The hub joins a hose drum to its shaft. Distances run along the axis from the drum's middle plane.

The drum's floor ends at 1.5 mm and offers four M6 studs on radius 63. The shaft is 29.94 mm, with a circlip ending at 29.5 mm and a ratchet starting at 87 mm; the hub fills the length between them. An 8 mm key stands 3 mm out of the shaft from 64 mm onward. Opposite the key, midway between two studs, a water outlet leaves the shaft square to it at 52 mm. Its hose nut, 22 mm across flats, sits 38 to 54 mm from the axis. Latch parts fill the space beyond 83 mm, outside radius 30.

It carries 14.5 N·m, and up to 400 N of weight and hose pull at the middle plane. Wet surroundings. 3,000 a year.

The load sits at the middle plane while the shaft seat starts 30 mm away, so the hub is a hollow cone: wide at the drum, narrow at the shaft. Turned from solid it would begin as a 3.8 kg blank. At this volume I die cast it in A380 aluminium, then bore, broach and drill it, and powder coat it with the fits masked.

The cone's wall is 4 mm, on a 5 mm flange of radius 72. The boss runs from 30 to 87 mm, which gives 57 mm of seat against tilting and leaves 0.5 mm to the circlip. Its outside has 2° of draft.

The key presses on about 19 × 3 mm of keyway: 970 N/57 mm² = 17 MPa, low enough for cast aluminium. A 28 mm hole on one side lets the outlet and its nut through; the nut measures 25.4 mm over its corners.

The model, in CadQuery:

```python
"""Hub."""

import math
import cadquery as cq

M6_CLEAR = 6.6
SKIN = 1.5
STUD_R = 63
HUB_FLANGE_R, HUB_FLANGE_T, HUB_WALL = 72, 5, 4
HUB_ROOT_R, HUB_TOP_R, HUB_TOP = 53, 39, 72
BOSS_R, BOSS_FROM, BOSS_TO, HUB_DRAFT, HUB_LEAD = 20.5, 30, 87, 2, 1
OUTLET_Z = 52
OUTLET_HOLE = 28
SHAFT_D = 30
KEY_W = 8
KEY_WAY = 3.3
KEY_PLAY = 0.05


def polar(r, degrees):
    return r * math.cos(math.radians(degrees)), r * math.sin(math.radians(degrees))


def lean(height, degrees):
    return height * math.tan(math.radians(degrees))


STUDS = [polar(STUD_R, 45 + 90 * k) for k in range(4)]


def hub_body():
    """The hub before its holes: flange, cone and boss."""
    top, under, flange_top = HUB_TOP, HUB_TOP - HUB_WALL, SKIN + HUB_FLANGE_T
    inside = [(BOSS_R + lean(under - BOSS_FROM, HUB_DRAFT), under), (HUB_TOP_R - HUB_WALL + 0.8, under)]
    outside = [(HUB_ROOT_R, flange_top), (HUB_TOP_R, top), (BOSS_R + 1 + lean(BOSS_TO - top, HUB_DRAFT), top)]
    points = [(0, BOSS_FROM), (BOSS_R, BOSS_FROM), *inside, (HUB_ROOT_R - HUB_WALL + 1, SKIN), (HUB_FLANGE_R, SKIN),
              (HUB_FLANGE_R - 0.3, flange_top), *outside, (BOSS_R + 1, BOSS_TO), (0, BOSS_TO)]
    top_corners = cq.selectors.BoxSelector((0, under - 1, -1), (HUB_ROOT_R, top + 1, 1))
    root_corner = cq.selectors.NearestToPointSelector((HUB_ROOT_R, flange_top, 0))
    section = cq.Sketch().polygon([*points, points[0]]).vertices(top_corners + root_corner).fillet(1.5)
    return cq.Workplane("XZ").placeSketch(section).revolve(360, (0, 0, 0), (0, 1, 0))


# the way for the outlet pipe and the hose's nut
outlet = cq.Workplane("YZ").center(0, OUTLET_Z).circle(OUTLET_HOLE / 2).extrude(HUB_FLANGE_R)

key_depth = SHAFT_D / 2 + KEY_WAY
keyway = cq.Workplane("XY").center(-key_depth / 2, 0).rect(key_depth, KEY_W + KEY_PLAY).extrude(BOSS_TO)

result = (
    hub_body()
    .cut(outlet)
    .faces(">Z")
    .workplane()
    .cskHole(SHAFT_D, SHAFT_D + 2 * HUB_LEAD, 90)
    .cut(keyway)
    .pushPoints(STUDS)
    .hole(M6_CLEAR)
)
```
